- Two of these, alike, form the L-shaped leg of a walking robot: one lies flat under the hip servo, the other stands ahead of the ankle servo.
- Datum: the hip axis (vertical) and the leg's top face. The leg's front face is 27.5 mm ahead of the axis.
- Hip horn: lies on the top face, with screw pilots 9.5 mm ahead of and behind the axis. A 1.5 mm hexagon key must reach its centre screw from below.
- Ankle axis: 44 mm below the top face. Its horn lies behind the upright plate, with pilots 7 and 26 mm above the ankle axis. Horn screws are 2.2 mm thick.
- A block 20 mm wide, 8 × 5 mm, fills the inner corner.
- Load: 5.4 N down along the hip axis, and 0.32 N·m from either servo.
- 80 a year.

Both horns have screws 19 mm apart, so one shape can do both jobs: 43 × 30 mm, with the screw holes 6 and 25 mm from its free end. With 80 a year, a single drawing also means a single spare. I laser-cut it from 5 mm birch plywood and drill the 2.4 mm screw holes.

At the other end, half the width is cut away 5 mm deep. The remaining finger meets that of the twin plate in a glued right angle, and the corner block takes the bending off this joint.

A 5 × 3.6 mm slot midway between the screw holes lets the key through to the hip horn's centre screw. Two side notches, 5 × 10 mm, leave a 20 mm waist.

The upright plate bends under 5.4 N × 25 mm = 135 N·mm. At the waist, less the screw hole, that is 135 / (17.6 × 5² / 6) = 1.8 MPa. Stall torque loads each screw with 320 / 19 = 17 N.

The part in build123d (millimetres):

```python
"""Leg plate. y runs from the free end to the joint, where the finger on +x meets that of its twin."""

from build123d import *

LEG_PLY = 5                          # legs and feet
PLAY = 0.3                           # between the fingers of the two plates
HORN_PITCH = 19                      # the two screws of a leg plate
LEG_L, LEG_W = 43, 30
LEG_SLOT_AT = 15.5                   # from the plate's free end
LEG_SLOT = (5, 3.6)                  # as narrow as the laser cuts in this sheet
LEG_NOTCH_AT, LEG_NOTCH = 24, (5, 10)
LEG_HOLE = 2.4

gap = (LEG_W + PLAY) / 2
with BuildPart() as plate:
    with BuildSketch():
        Rectangle(LEG_W, LEG_L, align=(Align.CENTER, Align.MIN))
        with Locations((-LEG_W / 2, LEG_L)):
            Rectangle(gap, LEG_PLY, align=(Align.MIN, Align.MAX), mode=Mode.SUBTRACT)
        with Locations((0, LEG_NOTCH_AT)):
            with GridLocations(LEG_W - LEG_NOTCH[0], 0, 2, 1):
                Rectangle(*LEG_NOTCH, mode=Mode.SUBTRACT)
        with Locations((0, LEG_SLOT_AT)):
            SlotOverall(*LEG_SLOT, rotation=90, mode=Mode.SUBTRACT)
    extrude(amount=LEG_PLY)
    with Locations((0, LEG_SLOT_AT)):
        with GridLocations(0, HORN_PITCH, 1, 2):
            Hole(LEG_HOLE / 2)

result = plate.part
```
